Six motor leads, wrapped into a 25 mm bundle, need holding close to their plugs on a robot's elbow, so that movement doesn't work on the contacts; allow a pull of 20 N. The only place to fix to is a pair of M6 threads in the gearbox's flank, 116 and 146 mm forward of the elbow axis at one height, while the bundle's saddle clamp belongs 12 mm behind that axis, its two M5 screws 47 mm apart, one above the other. Between them lie the motors, whose sides are 9 mm or more inside the plane of the threads' pads but whose terminal boxes stand out past it, from 49 mm above and below the threads, and 1000 rails are needed a year, for dusty shops with coolant mist.

The motors' sides stay just inside the pads' plane, so a flat strip can pass over them, between their terminal boxes, and needs no bend. I laser-cut it from 3 mm S355, tumble it and powder-coat it.

It reaches 128 mm from the nearer screw to the clamp. The strip is 32 mm wide there. A 20 N pull, square to it, gives about 20 × 116 / 48 = 48 MPa at the edge of the pad, far below what S355 bears. Both screws lie on the strip's centre line, 30 mm apart, and stop it from turning.

At the clamp the strip widens to 66 mm, because the clamp's screws are 47 mm apart and need metal outside them. The change of width is a long taper with large radii, so there is no sharp corner to crack under shaking or to catch a lead.

The model, in FreeCAD:

```python
"""Lead rail."""

import math
import FreeCAD as App
import Part
from FreeCAD import Vector

CLEAR = {3: 3.4, 4: 4.5, 5: 5.5, 6: 6.6, 8: 9, 10: 11, 12: 13.5, 16: 17.5, 20: 22}


def fillets(points):
    """Each corner (x, y, radius) of an outline as the start, middle and end of its arc."""
    out = []
    for before, corner, after in zip([points[-1], *points[:-1]], points, [*points[1:], points[0]]):
        p, radius = Vector(corner[0], corner[1], 0), corner[2]
        a = (Vector(before[0], before[1], 0) - p).normalize()
        b = (Vector(after[0], after[1], 0) - p).normalize()
        half = math.acos(a.dot(b)) / 2
        leg = radius / math.tan(half)
        out.append((p + a * leg, p + (a + b).normalize() * (radius / math.sin(half) - radius), p + b * leg))
    return out


def outline(points):
    """A face through corners (x, y, radius)."""
    corners, edges = fillets(points), []
    for corner, after in zip(corners, [*corners[1:], corners[0]]):
        edges.append(Part.Arc(*corner).toShape())
        edges.append(Part.LineSegment(corner[-1], after[0]).toShape())
    return Part.Face(Part.Wire(edges))


SHEET = 3
SMALL_SADDLE = 25
SADDLE_EARS = 22


def saddle_holes(x, y, bore):
    reach = (bore + SADDLE_EARS) / 2
    return [(x, y + reach, CLEAR[5]), (x, y - reach, CLEAR[5])]


def screw_holes(spots, size):
    return [(u, v, CLEAR[size]) for u, v in spots]


RAIL_SPOTS, RAIL_SADDLE = ((116, 0), (146, 0)), (-12, 0)  # it holds the leads of motors U, R and B beside their plugs
corners = [(-26, -33, 6), (10, -33, 20), (60, -16, 40), (158, -16, 6), (158, 16, 6), (60, 16, 40), (10, 33, 20), (-26, 33, 6)]
holes = screw_holes(RAIL_SPOTS, 6) + saddle_holes(*RAIL_SADDLE, SMALL_SADDLE)

blank = outline(corners).extrude(Vector(0, 0, SHEET))
drills = [Part.makeCylinder(d / 2, SHEET + 2, Vector(x, y, -1)) for x, y, d in holes]

result = blank.cut(drills)
Part.show(result)
```
